- An upright silencer has three chambers, parted by two level baffles. This part leads the exhaust gas down through one baffle into the next chamber.
- Baffle: mild steel, 2 mm, with a hole of 220.2 mm whose centre is 98 mm from the shell's axis. The two baffles are 340 mm apart, with their holes in line.
- Beside it: the shell, 437 mm bore, and the tail pipe, 170 mm outside, whose axis is 115 mm from the shell's axis on the opposite side.
- Above and below: the inlet pipe passes 189 mm over the upper baffle; the silencer's floor is 317 mm under the lower one.
- Flow: 1.4 m³/s at about 540 °C. The whole exhaust may lose 7.5 kPa, so keep the gas under 50 m/s here.
- Condensate forms when the engine cools.
- 600 a year.

Gas speed sets the bore. A pipe of 219.1 x 4 mm has 211.1 mm inside, or 0.0350 m², and passes 1.4 m³/s at 40 m/s.

There is little room for more. The pipe stands 11 mm from the shell and 18 mm from the tail pipe.

It is 180 mm long and welded into the baffle at mid-length, so each end stands 89 mm clear of the sheet. The closed space round each end acts as a side branch. With sound at about 570 m/s in the hot gas, the quarter-wave sum gives 570 / (4 x 0.089) = 1,600 Hz. But that sum holds only for plane waves, and in a shell of 437 mm these end near 0.586 x 570 / 0.437 = 760 Hz. Where the branch works best is therefore open, and must be tested. A plain hole would give no such branch.

The length also leaves open space: 100 mm below the inlet pipe, and 160 mm between the two tubes' facing ends, where gas can spread into the middle chamber.

S235 pipe is sawn square and needs no other work. An outside of 220 mm would fill the baffle's hole to 0.1 mm all round, but is no stock size, so the pipe is the standard 219.1 mm. The hole then leaves 0.55 mm all round, which the weld closes. But standard pipe may be 1% over size, or 221.3 mm, and then won't enter a hole of 220.2 mm. So each delivery must be measured, and the baffle's designer is asked to have the holes cut 1 mm wider than its largest pipe, which makes them 222.3 mm at most. It welds to the mild steel baffle and stays bare inside the silencer.

CAD program (build123d, mm):

```python
"""Silencer tube, upright along z. The origin is on its own axis at mid-length, in the middle of the baffle's sheet, 98 from the shell's axis."""

import math
from build123d import *

PASS_D = 219.1  # standard pipe
PASS_T = 4
PASS_L = 180
ADD = Mode.ADD
O = (0, 0)


def pm(half, middle=0):
    return middle - half, middle + half


def disc(centre, d):
    return [(*centre, d / 2)]


def spot(axis, u, v, w):
    return Vector({"X": (w, u, v), "Y": (u, w, v), "Z": (u, v, w)}[axis])


def rounded_line(points, radii, closed):
    """Straight lines through points, with an arc at each corner that has a radius."""
    turns = []
    for k, (p, r) in enumerate(zip(points, radii)):
        if r:
            back, on = (points[k - 1] - p).normalized(), (points[(k + 1) % len(points)] - p).normalized()
            half = math.acos(back.dot(on)) / 2
            turns.append((p + back * (r / math.tan(half)), p + (back + on).normalized() * (r / math.sin(half) - r), p + on * (r / math.tan(half))))
        else:
            turns.append((p,))
    edges = []
    for k, turn in enumerate(turns):
        if len(turn) == 3:
            edges.append(Edge.make_three_point_arc(*turn))
        following = turns[(k + 1) % len(turns)][0]
        if (closed or k + 1 < len(turns)) and (following - turn[-1]).length > 1e-5:
            edges.append(Edge.make_line(turn[-1], following))
    return Wire(edges)


def outline(axis, corners, w):
    if len(corners) == 1:
        return Wire.make_circle(corners[0][2], Plane(spot(axis, *corners[0][:2], w), z_dir=spot(axis, 0, 0, 1)))
    points, radii = [spot(axis, *c[:2], w) for c in corners], [c[2] if len(c) > 2 else 0 for c in corners]
    return rounded_line(points, radii, True) if any(radii) else Wire.make_polygon(points)


def prism(axis, corners, span, mode=ADD, holes=()):
    """Extrudes an outline, with its holes, over a span of the axis."""
    sketch = Face(outline(axis, corners, span[0]), [outline(axis, h, span[0]) for h in holes])
    add(extrude(sketch, span[1] - span[0], spot(axis, 0, 0, 1), clean=False, mode=Mode.PRIVATE), mode=mode)


def rod(axis, centre, d, span, mode=ADD, bore=0):
    prism(axis, disc(centre, d), span, mode, [disc(centre, bore)] if bore else [])


d = PASS_D
wall = PASS_T
span = pm(PASS_L / 2)
axis = "Z"

with BuildPart() as part:
    rod(axis, O, d, span, bore=d - 2 * wall)

result = part.part
```
